This ring closes the open side of a fan wheel and leads air into it. Datum: fan axis, at the ring's flat outer face, z = 0, with the wheel above; mm.

- Nine blades of PA6-GF30 meet it. Their middle lines are arcs through R12 at 0°, R23 at 40° and R34 at 65°, repeated every 40°. Their tips are 1.12 thick with rounded ends, and finish at z 0.9. They must be joined for life.
- The air passage's lower wall is at z 1.5.
- Below, a fixed plate from z −3.7 to −1.7 has a 23.6 bore. Little air may slip back through it.
- The wheel is 70 across and turns at 19,000 rpm.
- The finished fan is balanced by removing material; give it a place for that.
- 60,000 a year.

Since the blades are PA6-GF30, I mould the ring in the same material, so that the two weld. It is 1.5 mm thick. Nine grooves, 0.6 mm deep, follow the blades and are 0.25 mm narrower than their tips; the overlap melts as a shear joint, and 0.9 mm of wall remains below.

A neck with a 20 mm eye runs down into the fixed bore. Outside it measures 22.4 mm at the ring and, for draft, 22.2 mm at its end. Within the bore the gap is 0.65 to 0.7 mm all round: narrow enough to hold back leakage, wide enough not to touch. The eye's inner edge is bevelled where the air turns outward.

For balancing, a bead 0.5 mm high runs under the rim between R31.5 and R34.5. Nicks there act at a large radius and do not thin the ring itself. The whole shape draws along the axis.

CAD program (OpenSCAD, mm):

```openscad
// Impeller shroud. The blades are welded into its grooves in a shear joint. The blower is balanced last, as a whole, by nicking the bead under the rim.

$fn = 180;
eps = 0.01;

COVER_Z = 30;
EYE_D = 20;
NECK_D = 22.4;
IMPELLER_D = 70;
SHROUD_Z = 33.7;
SHROUD_T = 1.5;
BLADE_H = 7.8;
GROOVE = 0.6;
WELD_GRIP = 0.25;
BLADES = 9;
BLADE_T = 1.3;
BLADE_DRAFT = 0.6;
BLADE_LINE = [[12, 0], [23, 40], [34, 65]];  // radius and angle along a blade

neck = SHROUD_Z - COVER_Z;
rim = IMPELLER_D / 2;
tip = BLADE_T - 2 * (BLADE_H + GROOVE) * tan(BLADE_DRAFT);

function polar(r, angle) = r * [cos(angle), sin(angle)];

// Centre of the circle through three points.
function arc_centre(a, b, c) =
    let (u = b - a, v = c - a, d = 2 * (u.x * v.y - u.y * v.x))
    a + [v.y * (u * u) - u.y * (v * v), u.x * (v * v) - v.x * (u * u)] / d;

// Points of an arc, from one angle to another.
function arc(centre, r, from, to, steps) =
    [for (i = [0:steps]) centre + polar(r, from + (to - from) * i / steps)];

// A round-ended slot along the counterclockwise arc through a, b and c.
module slot_arc(a, b, c, thickness) {
    centre = arc_centre(a, b, c);
    r = norm(a - centre);
    start = atan2(a.y - centre.y, a.x - centre.x);
    end = atan2(c.y - centre.y, c.x - centre.x);
    steps = 36;
    cap = 24;
    polygon(concat(
        arc(centre, r + thickness / 2, start, end, steps),
        [for (i = [1:cap - 1]) c + polar(thickness / 2, end + 180 * i / cap)],
        arc(centre, r - thickness / 2, end, start, steps),
        [for (i = [1:cap - 1]) a + polar(thickness / 2, start + 180 + 180 * i / cap)]
    ));
}

module blades(thickness) {
    line = [for (p = BLADE_LINE) polar(p[0], p[1])];
    for (k = [0:BLADES - 1])
        rotate(360 * k / BLADES)
            slot_arc(line[0], line[1], line[2], thickness);
}

module shroud() {
    difference() {
        rotate_extrude()
            polygon([
                [EYE_D / 2, -neck], [NECK_D / 2 - 0.1, -neck], [NECK_D / 2, 0],
                [rim - 3.5, 0], [rim - 3, -0.5], [rim - 1, -0.5], [rim - 0.5, 0],
                [rim, 0], [rim, SHROUD_T],
                [EYE_D / 2 + 0.7, SHROUD_T], [EYE_D / 2 + 0.1, SHROUD_T - 0.6]
            ]);
        translate([0, 0, SHROUD_T - GROOVE])
            linear_extrude(GROOVE + eps)
                blades(tip - WELD_GRIP);
    }
}

shroud();
```
